Sizes run outward along the arm from the hub's centre, and sideways and up from the arm's axis.

- Job: hold a drone's arm tube between the hub's two plates.
- Tube: carbon fibre, 50 mm outside, 46 mm inside, its end at 104 mm. It has a 4 mm side hole at 141 mm for a locating pin.
- Plates: inner faces 62 mm apart, with 5.5 mm holes at 108 and 174 mm, 31.5 mm to each side.
- Cables and fuses enter the tube's bore, which must stay open.
- A leg screw with a 12 mm washer stands on the lower plate at 148 mm, 38 mm to one side. The side changes from arm to arm.
- Room: from 95 to 182 mm, 50 mm to each side.
- Load: 464 N upward on the arm at 825 mm.
- Outdoors, in rain.
- 480 a year, all alike.

The load puts 464 × 0.651 = 302 N m on the outer row of plate holes. I take it on two collars, one at each row. Over their 66 mm pitch it becomes 4.6 kN at the inner collar and 5.0 kN at the outer, which is under 10 MPa on the tube.

Between the collars only two 3 mm webs remain, 25.5 mm from the axis. That leaves the leg screw's washer 3 mm of room on either side, so one part serves every arm.

This outline is constant from plate to plate, so 6061 is extruded to it, sawn and faced to 62 mm. The bore is 50.1 mm, with a 2 mm lip at the inner end that stops the tube and leaves 46 mm open. A 1.5 mm slit down one side lets the plate bolts there clamp the tube. The pin's hole goes through the web on the unslit side. The machined part is anodised, because bare aluminium corrodes against wet carbon fibre.

The model, in build123d:

```python
"""Arm socket. Hands the arm's moment to the plates as a push and a pull. The bolts on the slit side clamp the tube."""

import math
from build123d import *

TUBE_D, TUBE_BORE = 50, 46
INNER_TUBE_FROM = 104
SOCKET_PIN_X = 141
BOND = 0.1  # play of a bonded or clamped seat
LEAD_IN = 0.5
CLEAR = {3: 3.4, 4: 4.5, 5: 5.5, 6: 6.6}  # ISO 273 medium
PLATE_GAP = 62
CLAMP_AT, CLAMP_T, CLAMP_W, CLAMP_BOLT = (108, 174), 12, 76, 31.5  # an arm socket's two collars
WEB_IN, WEB_T, WEB_R, SOCKET_SLIT = 25.5, 3, 3, 1.5  # the webs between them
SPRING_PIN_D = 4  # nominal diameter: that of the drilled hole
DECK = PLATE_GAP / 2
X, Y, Z = Vector(1, 0, 0), Vector(0, 1, 0), Vector(0, 0, 1)
CUT = Mode.SUBTRACT


def outline(*corners):
    """A face in XY through corners (x, y), or (x, y, radius) where they are rounded."""
    points, ends = [Vector(c[0], c[1]) for c in corners], []
    for k, (p, corner) in enumerate(zip(points, corners)):
        if len(corner) < 3 or not corner[2]:
            ends.append((p, None, p))
            continue
        a, b = (points[k - 1] - p).normalized(), (points[(k + 1) % len(points)] - p).normalized()
        half = math.acos(a.dot(b)) / 2
        run = corner[2] / math.tan(half)
        ends.append((p + a * run, p + (a + b).normalized() * (corner[2] / math.sin(half) - corner[2]), p + b * run))
    edges = []
    for (start, middle, end), following in zip(ends, ends[1:] + ends[:1]):
        if middle is not None:
            edges.append(Edge.make_three_point_arc(start, middle, end))
        if (following[0] - end).length > 1e-6:
            edges.append(Edge.make_line(end, following[0]))
    face = Face(Wire(edges))
    return face if face.normal_at().Z > 0 else -face


def oblong(x0, x1, y0, y1, r=0):
    return outline((x0, y0, r), (x1, y0, r), (x1, y1, r), (x0, y1, r))


def rod(at, way, d, length, mode=Mode.ADD):
    add(Solid.make_cylinder(d / 2, length, Plane(origin=at, z_dir=way)), mode=mode)


def bore(at, way, d, depth, lead=0):
    """A hole from at along way, with a lead-in at its mouth."""
    rod(at, way, d, depth, CUT)
    if lead:
        add(Solid.make_cone(d / 2 + lead, d / 2, lead, Plane(origin=at, z_dir=way)), mode=CUT)


def holes(points, d, z0, z1):
    add([Solid.make_cylinder(d / 2, z1 - z0, Plane((x, y, z0))) for x, y in points], mode=CUT)


def slab(face, z0, z1, mode=Mode.ADD):
    extrude(Pos(0, 0, z0) * face, amount=z1 - z0, dir=Z, mode=mode)


def socket_section():
    """The arm socket's extruded plan: two collars, joined by two webs."""
    near, far, web = CLAMP_AT[0] + CLAMP_T / 2, CLAMP_AT[1] - CLAMP_T / 2, WEB_IN + WEB_T
    with BuildSketch() as section:
        add(oblong(near - CLAMP_T, far + CLAMP_T, -CLAMP_W / 2, CLAMP_W / 2, 1))
        for y0, y1 in ((-CLAMP_W, -web), (-WEB_IN, WEB_IN), (web, CLAMP_W)):
            add(oblong(near, far, y0, y1, WEB_R), mode=CUT)
    return section.sketch.face()


back, mouth = CLAMP_AT[0] - CLAMP_T / 2, CLAMP_AT[1] + CLAMP_T / 2
with BuildPart() as socket:
    slab(socket_section(), -DECK, DECK)
    bore((mouth, 0, 0), -X, TUBE_D + BOND, mouth - INNER_TUBE_FROM, LEAD_IN)
    bore((back, 0, 0), X, TUBE_BORE, CLAMP_T)
    slab(oblong(back, mouth, 0, CLAMP_W), -SOCKET_SLIT / 2, SOCKET_SLIT / 2, CUT)
    holes([(x, y) for x in CLAMP_AT for y in (-CLAMP_BOLT, CLAMP_BOLT)], CLEAR[5], -DECK, DECK)
    bore((SOCKET_PIN_X, 0, 0), -Y, SPRING_PIN_D, CLAMP_W)

result = socket.part
```
